The boom of a robot tool is a parallelogram of two long bars. Part of the way along, a pair of these links ties the bars together, one on each side.

- Pins: 10 mm across, 110 mm apart, one through each bar.
- The two links stand 74 mm apart, inside to inside, against plastic bush collars 22 mm across.
- The upper bar is 50 mm tall, the lower one 40 mm.
- The bars swing about 45° against the links, millions of times.
- Allow 200 N along the pair, for knocks and for someone leaning on the boom.
- The post's edge comes within 60 mm of the line between the pins.
- The tool is close to its weight limit.
- Needed: 200 a year.

With 100 N on each link, weight decides, not strength.

A flat strip with two holes is enough, so I cut it by laser from 3 mm 6061-T6. A 10 mm pin then presses with 100 / (10 × 3) = 3.3 MPa. The holes are drilled and reamed in one clamping. The drilling sets their 110 mm spacing, which must match that of the other pivots, or the parallelogram binds. The reamer only follows, and brings them to size for the pins.

The link is 44 mm wide. It covers the 22 mm bush collars fully, so they rub on a whole face, and it stays well clear of the post. It reaches 20 mm past each pin, which is no further than the lower bar's half height, so nothing sticks out beyond the bars when they lie square to it. The corners are rounded to 18 mm and catch no hoses. One piece weighs about 50 g.

CAD program (build123d, mm):

```python
"""Mid link."""

import math
from functools import cache
from typing import NamedTuple
from build123d import *

LEAD_IN = 0.4  # chamfer on turned edges and on the mouths of seats
RAMP_ANGLE, RAMP_LENGTH = 20, 2.5  # the mouth of a seat that an O-ring enters
RAMP_RISE = RAMP_LENGTH * math.tan(math.radians(RAMP_ANGLE))
PITCH = {3: 0.5, 4: 0.7, 5: 0.8, 6: 1, 8: 1.25, 10: 1.5, 12: 1.75, 16: 1.5, 20: 2.5}  # ISO 261; M16 is a fine thread
DRILL_POINT = 140
REAR = (1, 0, 0)
FAR = (0, 1, 0)
HERE = Location()


def facing(way, x=0.0, y=0.0, z=0.0):
    """A place whose z points that way; its x stays x, or is y if it faces along x."""
    return Location(Plane((x, y, z), x_dir=FAR if way[0] else REAR, z_dir=way))


def along(distance):
    return Pos(0, 0, distance)


def outline(points):
    """A closed sketch through (x, y) or (x, y, corner radius)."""
    if sum(a[0] * b[1] - a[1] * b[0] for a, b in zip(points, [*points[1:], points[0]])) < 0:
        points = points[::-1]
    with BuildSketch() as shape:
        Polygon(*[p[:2] for p in points], align=None)
        for x, y, radius in (p for p in points if len(p) == 3 and p[2]):
            fillet(shape.vertices().sort_by_distance((x, y, 0))[0], radius)
    return shape.sketch


def oblong(x0, x1, y0, y1, radius=0):
    return [(x0, y0, radius), (x1, y0, radius), (x1, y1, radius), (x0, y1, radius)]


def disc(diameter, x=0.0, y=0.0):
    with BuildSketch() as shape, Locations((x, y)):
        Circle(diameter / 2)
    return shape.sketch


def half_section(points):
    """The sketch to revolve about z, through (diameter, z) or (diameter, z, corner radius)."""
    return Plane.XZ * outline([(p[0] / 2, *p[1:]) for p in points])


def block(x0, x1, y0, y1, z0, z1):
    return Solid.make_box(x1 - x0, y1 - y0, z1 - z0, Plane((x0, y0, z0)))


class Cut(NamedTuple):
    """A machined feature that goes down from its place.

    kind: drill, tap, ream, counterbore, countersink, bore, seat (a milled recess that fits), gland (a seat with a ramp for an O-ring),
    recess (one that doesn't fit), face.
    size: a diameter, or the width and length of a face. cored: the hole that a seat or recess opens out.
    """

    kind: str
    place: Location
    size: object
    depth: float
    through: bool = False
    cored: float = 0

    @property
    def drill_size(self):
        return {"tap": round(self.size - PITCH.get(self.size, 0), 1), "ream": self.size - 0.2}.get(self.kind, self.size)

    @property
    def drill_depth(self):
        """Of the drill's full diameter."""
        return self.depth + (0 if self.through else {"tap": 2 * PITCH.get(self.size, 0), "ream": 1}.get(self.kind, 0))


def cuts(kind, places, size, depth, through=False, cored=0):
    return [Cut(kind, place, size, depth, through, cored) for place in (places if isinstance(places, list) else [places])]


@cache
def cutter(kind, size, depth, through):
    """The metal that a feature takes away."""
    cut = Cut(kind, HERE, size, depth, through)
    if kind == "face":
        return block(-size[0] / 2, size[0] / 2, -size[1] / 2, size[1] / 2, -depth, 0)
    wall, tip = [(size, 0), (size, -depth)], depth
    if kind == "countersink":
        wall = [(size, 0), (size - 2 * depth, -depth)]
    elif kind == "seat":
        wall = [(size + 2 * LEAD_IN, 0), (size, -LEAD_IN), (size, -depth)]
    elif kind == "gland":
        wall = [(size + 2 * RAMP_RISE, 0), (size, -RAMP_LENGTH), (size, -depth)]
    elif kind in ("drill", "tap", "ream") and not through:
        wall += [(cut.drill_size, -depth), (cut.drill_size, -cut.drill_depth)]
        tip = cut.drill_depth + cut.drill_size / 2 / math.tan(math.radians(DRILL_POINT / 2))
    with BuildPart() as hole:
        revolve(half_section(list(dict.fromkeys([(0, 0), *wall, (0, -tip)]))), Axis.Z)
    return hole.part


def machine(features):
    """Cuts the features from the piece that is being built: faces first, then seats, then holes."""
    for kinds in (("face", "recess"), ("seat", "gland", "bore"), ("counterbore", "countersink"), ("drill", "tap", "ream")):
        tools = [c.place * cutter(c.kind, c.size, c.depth, c.through) for c in features if c.kind in kinds]
        if tools:
            add(tools, mode=Mode.SUBTRACT)


class Panel(NamedTuple):
    """A flat of a folded piece: its outline, round holes (x, y, d), windows, and the folds on its edges."""

    points: list
    holes: list = ()
    windows: list = ()
    folds: list = ()

    def sketch(self):
        with BuildSketch() as flat:
            add(outline(self.points))
            for opening in [*(disc(d, x, y) for x, y, d in self.holes), *map(outline, self.windows)]:
                add(opening, mode=Mode.SUBTRACT)
        return flat.sketch


def fold_up(panel, thickness, place=HERE):
    """Adds a panel and its flanges to the piece that is being built."""
    extrude(place * panel.sketch(), thickness)
    for fold in panel.folds:
        edge = place * fold.edge()
        cut_edge = edge * (Plane.XZ * outline(oblong(0, math.dist(fold.start, fold.end), 0, thickness)))
        axis = Axis((edge * along(fold.centre(thickness))).position, Plane(edge).x_dir * math.copysign(1, fold.angle))
        revolve(cut_edge, axis, abs(fold.angle))
        fold_up(fold.panel, thickness, place * fold.beyond(thickness))


FLAT_DEPTH = 0.8


def flat(diameter, z0, z1):
    """The driving flat on a shaft's +x side."""
    return cuts("face", facing(REAR, diameter / 2 + 0.2, 0, (z0 + z1) / 2), (diameter, z1 - z0), FLAT_DEPTH + 0.2)


CHEEK = 3
PIVOT_SPACING = 110
PIN_D = 10
MID_LINK_WIDTH = 44
MID_LINK_END = 20
CHEEK_CUTS = cuts("ream", [Pos(0, -drop, CHEEK) for drop in (0, PIVOT_SPACING)], PIN_D, CHEEK, True)
MID_LINK_PANEL = Panel(oblong(-MID_LINK_WIDTH / 2, MID_LINK_WIDTH / 2, -PIVOT_SPACING - MID_LINK_END, MID_LINK_END, 18))
panel = MID_LINK_PANEL
thickness = CHEEK
features = CHEEK_CUTS

with BuildPart() as piece:
    fold_up(panel, thickness)
    machine(features)

result = piece.part
```
